Each jaw of a robot's gripper is a stack of four steel plates with gaps between them. This part keeps the plates apart at the jaw's pivot.

- Plates and gaps are 6 mm each, so a stack of 42 mm swings between cheeks 43 mm apart.
- The pivot pin is 16 mm across and passes through the whole stack.
- The plates end 15.5 mm behind the pin's axis and 14.3 mm from it on the jaw's outer side, and a fixed block lies 18 mm from it.
- With the gripper on its side and 30 kg held 215 mm from the pivot, each jaw is bent sideways with 32 N·m.
- Mud, water and salt; the gripper is hosed down after use.

Three gaps in each of two jaws make 72 pieces a year.

Thickness matters most. Stack and cheeks differ by only 1 mm, and a jaw has three of these pieces, so they are ground on both faces to 6 mm. They are laser cut from 304 stainless plate, which stands hosing without a coating that would upset the thickness.

The outside is 29 mm, nearly the full width of the plates' ends, and 3.5 mm clear of the fixed block. On the jaw's outer side the ring stands 0.2 mm proud of the plates, and touches nothing there. A wide ring resists the sideways bending best. Taken as a couple across the ring's diameter, 32 N·m presses with about 1.1 kN, light for a face of some 450 mm².

The 16.3 mm hole is left as cut. The ring only fills a gap and carries none of the pin's load, so it needs no reaming.

The part in CadQuery (millimetres):

```python
"""Jaw spacer."""

import cadquery as cq

JAW_PIN_D = 16
JAW_T = 6


result = cq.Workplane("XY").circle(29 / 2).circle((JAW_PIN_D + 0.3) / 2).extrude(JAW_T)
```
